Between a robot's wide base cover and its waist stands a tapering skirt, split into halves. This is the front half, white and in full view.

Axes: x across, -y forward, z up from the floor.

- Base cover's top edge, which the skirt must overlap from outside: (0, -105, 104) in front, (±89, -6, 161) at the sides.
- Top: a trim ring is bonded on, along an oval edge through (±71, -6, 250) and (0, -83, 220).
- Rear half: meets this one near y = -10 low down and y = 0 to -2.5 above. Its 3 mm lip reaches forward under this half, from z = 173 to 243.
- Support: four sheet ears facing forward at y = -50, at (x, z) = (66, 171), (52, 204), (-52, 195), (-66, 180). Screws of 2.9 mm come from behind.
- Infrared window, bonded from inside: top edge at z = 136, 38 mm wide there, 21 below, 18 high, with a 3 mm lap.
- Distance sensor: seats at x = ±23, y = -88, z = 128, for 2.2 mm screws.
- Hand pressure only. 2,000 a year.

The piece is a curved visible shell that also has to hold a sensor in line with its window. Injection-moulded ABS gives the white surface without paint, and the fixings come with it. The half opens toward the rear, so it leaves the mould forward.

The wall is about 2.6 mm. Four 6 mm bosses run back from it to the ears at y = -50, with pilot holes for the screws. All screws come from inside, so none shows in front. Two 5 mm bosses carry the sensor, which ties its aim to the window.

The walls of all six bosses are about 2 mm thick at the foot, over three quarters of the skin's 2.6; above some 60%, sink marks are likely to show in front. The screws need such bosses, so a groove round each foot, on the inside, about 1 mm wide and 0.8 deep, thins the skin there to 1.8 and keeps the marks faint. The sensor bosses' feet stand only about 1 mm from the recess for the window's lap; their groove is square and opens into the recess, or a fin too thin to mould would be left between them.

Round the window and along the rear seam the inner half of the wall is cut back. The window's lap and the other half's lip lie there, flush outside and without a line of light. The seam's ends, about 15 mm below the lip and 8 above it, stay a plain gap of 0.2 mm.

The hem steps in by 3 mm and runs 6 mm further down. It overlaps the base cover's edge by about 3 mm in front and 2 at the sides, which hides the opening.

CAD program (CadQuery, mm):

```python
"""Skirt front."""

import math
import cadquery as cq

WAIST_Y = -12
WALL = 2.6
SEAM, BOND = 0.2, 0.1  # gap between two shells; glue line
LIP = 3  # at a seam, the inner half of one wall runs this far under the outer half of the other
BOSS_DRAFT = math.tan(math.radians(0.7))
BOSS_D, PILOT, PILOT_DEPTH = 6, 2.3, 6.8  # for a 2.9 screw for plastics
SMALL_BOSS_D, SMALL_PILOT, SMALL_PILOT_DEPTH = 5, 1.7, 5.8  # for a 2.2 screw for plastics
FOOT_GROOVE = (1.3, 0.8)  # round a boss's foot, against sink marks: width, which the draft brings down to about 1, and depth
SKIRT = [(166, 98, -115, -6, 91, 1.8, 2.2, 0.22, 2.6), (192, 92, -101, -6, 83, 1.9, 2.2, 0.22, 2.6), (221, 81, -90, -6, 72, 2, 2.1, 0.19, 2.6), (251, 71, -83, -6, 60, 2, 2, 0.14, 2.8)]
SKIRT_SEAM = [(-10, 0), (-10, 163), (0, 169), (-4, 300)]
SKIRT_LIP_Z = (173, 243)
SKIRT_TUCK = (3, 6)  # the hem's step in and down
SKIRT_WINDOW_Z, SKIRT_WINDOW = 136, (35, 18)  # its top edge; width and height
SKIRT_SENSOR_Y, SKIRT_SENSOR_Z, SKIRT_SENSOR_PITCH = -88, 128, 46
SKIRT_FRONT_SCREWS = [(66, 171), (52, 204), (-52, 195), (-66, 180)]  # x, z; staggered, so that a driver from behind passes the like ears on the support's rear side
COLUMN_HALF = 38
AROUND = 32


def blend(rows, count):
    """Sections at even steps along the fair curve (a cubic B-spline) that the control rows span."""
    spans, fine = len(rows) - 3, []
    knots = [0, 0, 0, *range(spans + 1), spans, spans, spans]
    for i in range(401):
        u = spans * i / 400
        k = min(int(u), spans - 1)
        d = list(rows[k:k + 4])
        for r in (1, 2, 3):
            for j in range(3, r - 1, -1):
                a = (u - knots[j + k]) / (knots[j + k + 4 - r] - knots[j + k])
                d[j] = mixed(d[j - 1], d[j], a)
        fine.append(d[3])
    run = [0]
    for a, b in zip(fine, fine[1:]):
        run.append(run[-1] + math.hypot(b[0] - a[0], max(abs(q - p) for p, q in zip(a[1:], b[1:]))))
    return [looked_up(run, fine, run[-1] * i / (count - 1)) for i in range(count)]


def mixed(a, b, share):
    return [p + (q - p) * share for p, q in zip(a, b)]


def looked_up(keys, rows, key):
    i = min(max(sum(k <= key for k in keys), 1), len(keys) - 1)
    return mixed(rows[i - 1], rows[i], (key - keys[i - 1]) / (keys[i] - keys[i - 1]))


def oval(left, right, low, high, n_low, n_high):
    """Points round a superellipse, from its top toward the right."""
    points = []
    for k in range(AROUND):
        s, c = math.sin(2 * math.pi * k / AROUND), math.cos(2 * math.pi * k / AROUND)
        n = n_high if c > 0 else n_low
        r = (abs(s) ** n + abs(c) ** n) ** (-1 / n)
        points.append((r * s * (right if s > 0 else left), r * c * (high if c > 0 else low)))
    return points


def upright_ring(z, half, front, mid, back, n_front, n_back, rise, saddle):
    return [cq.Vector(x, mid + y, z + rise * (mid + y) - saddle * (mid + y) ** 2 / 1000) for x, y in oval(half, half, mid - front, back - mid, n_front, n_back)]


def stepped(row, inward, up):
    """An upright section drawn in all round and lifted, each point equally far up from the height where it was."""
    z, half, front, mid, back, *rest = row
    plan = upright_ring(z, half - inward, front + inward, mid, back - inward, *rest)
    return [cq.Vector(q.x, q.y, p.z + up) for p, q in zip(upright_ring(*row), plan)]


def inset(rings, depth):
    """The sections of the surface that lies this far under the given one."""
    def normal(i, k):
        along = rings[min(i + 1, len(rings) - 1)][k] - rings[max(i - 1, 0)][k]
        return along.cross(rings[i][(k + 1) % AROUND] - rings[i][k - 1]).normalized()

    middle = len(rings) // 2
    outward = math.copysign(1, normal(middle, 0).dot(rings[middle][0] - rings[middle][AROUND // 2]))
    return [[p - normal(i, k) * (outward * depth) for k, p in enumerate(ring)] for i, ring in enumerate(rings)]


def hoop(ring):
    return cq.Wire.assembleEdges([cq.Edge.makeSpline(ring, periodic=True, parameters=list(range(AROUND + 1)))])


def surface(rings):
    """The loft's side, which is its first face, without the ends."""
    return cq.Solid.makeLoft([hoop(ring) for ring in rings], len(rings) == 2).Faces()[:1]


def walled(*stretches):
    """A closed wall: each stretch of sections is lofted smooth, and a straight band runs from its end to the next one's start."""
    faces = []
    for rings, following in zip(stretches, [*stretches[1:], stretches[0]]):
        faces += surface(rings) if len(rings) > 1 else []
        faces += surface([rings[-1], following[0]])
    return cq.Solid.makeSolid(cq.Shell.makeShell(faces))


def filled(rings):
    """The solid within the sections, closed by a shallow lid at each end."""
    faces = list(surface(rings))
    for ring in (rings[0], rings[-1]):
        centre = sum(ring, cq.Vector()) * (1 / AROUND)
        facing = (ring[0] - ring[AROUND // 2]).cross(ring[AROUND // 4] - ring[-AROUND // 4]).normalized()
        lid = [centre + (p - centre - facing * (p - centre).dot(facing)) * 0.5 for p in ring]
        faces += [*surface([ring, lid]), cq.Face.makeFromWires(hoop(lid))]
    return cq.Solid.makeSolid(cq.Shell.makeShell(faces))


def skirt_rings():
    return [upright_ring(*row) for row in blend(SKIRT, 7)]


FORWARD = cq.Vector(0, -1, 0)


def pin(at, d, length, draft):
    """A round bar forward from a point; with draft it grows along the way."""
    return cq.Solid.makeCone(d / 2, d / 2 + draft * length, length, cq.Vector(*at), FORWARD)


def shifted(points, dy, dz):
    return [(y + dy, z + dz) for y, z in points]


def across(points, reach=200):
    """A side-view outline (y, z) drawn through the whole width."""
    return cq.Workplane("YZ").polyline(points).close().extrude(reach, both=True)


def screw_bosses(body, points, within, small=False, reach=90):
    """Bosses from their seats forward to the wall. Their pilot holes, for screws for plastics, go down to the wall, or as far as a core pin can."""
    d, pilot, depth = (SMALL_BOSS_D, SMALL_PILOT, SMALL_PILOT_DEPTH) if small else (BOSS_D, PILOT, PILOT_DEPTH)
    for p in points:
        body = body.union(pin(p, d, reach, BOSS_DRAFT).intersect(within))
    for p in points:
        seat = cq.Vector(*p)
        height = cq.Edge.makeLine(seat, seat + FORWARD * reach).intersect(within).Edges()[0].Length()
        body = body.cut(pin(p, pilot + 0.1, min(max(height - 1, depth), 10 * pilot), -BOSS_DRAFT))
    return body


def skirt_shell():
    inward, down = SKIRT_TUCK
    outside = skirt_rings()
    inside = [stepped(row, WALL + 0.1, 0) for row in blend(SKIRT, 7)]
    return walled(outside, inside[::-1], [stepped(SKIRT[0], inward + 1.5, -down + 0.5)], [stepped(SKIRT[0], inward, -down)])


def skirt_window_cutter(gap):
    width, height = SKIRT_WINDOW

    def mouth(g):
        points = [(-width / 2 - 1.5 - 1.5 * g, g), (-width / 2 + 7 - 0.7 * g, -height - g), (width / 2 - 7 + 0.7 * g, -height - g), (width / 2 + 1.5 + 1.5 * g, g)]
        face = cq.Face.makeFromWires(cq.Wire.makePolygon([cq.Vector(x, y, 0) for x, y in points], close=True))
        face = face.fillet2D(12 + g, [v for v in face.Vertices() if v.Y < -height / 2])
        return face.fillet2D(2 + g, [v for v in face.Vertices() if v.Y > g - 0.01]).outerWire()

    cutter = cq.Solid.makeLoft([mouth(gap + 0.4), mouth(gap - 0.2).moved(cq.Location(cq.Vector(0, 0, 30)))], True)
    return cutter.moved(cq.Location(cq.Plane.named("XZ", (0, -92, SKIRT_WINDOW_Z))))


def skirt_cutter():
    """All that lies behind the skirt's seam."""
    return across([*shifted(SKIRT_SEAM, -SEAM / 2, SEAM / 4), (140, 300), (140, 0)])


def skirt_lip(gap):
    """The strip in front of the seam that the rear half's lip lies in."""
    low, high = SKIRT_LIP_Z[0] - gap, SKIRT_LIP_Z[1] + gap
    ends = [(looked_up([z for _, z in SKIRT_SEAM], SKIRT_SEAM, z)[0], z) for z in (low, high)]
    return across(shifted(ends, -LIP - gap, 0) + shifted(ends, 1, 0)[::-1])


def foot_grooves():
    """Pockets in the skin, wider than the bosses that then fill their middles. The sensor bosses share one, which opens into the recess for the window's lap."""
    width, depth = FOOT_GROOVE
    small, floor = SMALL_BOSS_D + 2 * width, filled(inset(skirt_rings(), WALL - depth))
    pockets = [pin((x, WAIST_Y - COLUMN_HALF, z), BOSS_D + 2 * width, 40, -BOSS_DRAFT) for x, z in SKIRT_FRONT_SCREWS]
    shrink = 2 * 40 * BOSS_DRAFT
    sensors = (
        cq.Workplane("XZ", origin=(0, SKIRT_SENSOR_Y, SKIRT_SENSOR_Z))
        .rect(SKIRT_SENSOR_PITCH + small, small)
        .workplane(offset=40)
        .rect(SKIRT_SENSOR_PITCH + small - shrink, small - shrink)
        .loft(ruled=True)
    )
    pockets.append(sensors.val())
    return [pocket.intersect(floor) for pocket in pockets]


# The body that ends half way through the shell's wall: bosses are trimmed by it, and rebates are cut to it.
within = filled(inset(skirt_rings(), WALL / 2))

skirt = (
    cq.Workplane(obj=skirt_shell())
    .cut(skirt_cutter())
    .cut(skirt_window_cutter(BOND))
    .cut(skirt_lip(SEAM).intersect(within))
    .cut(skirt_window_cutter(LIP + SEAM).intersect(within))
)
for groove in foot_grooves():  # before the bosses, which stand in them
    skirt = skirt.cut(groove)
skirt = screw_bosses(skirt, [(x, WAIST_Y - COLUMN_HALF, z) for x, z in SKIRT_FRONT_SCREWS], within)
skirt = screw_bosses(skirt, [(s * SKIRT_SENSOR_PITCH / 2, SKIRT_SENSOR_Y, SKIRT_SENSOR_Z) for s in (1, -1)], within, small=True)

result = skirt
```
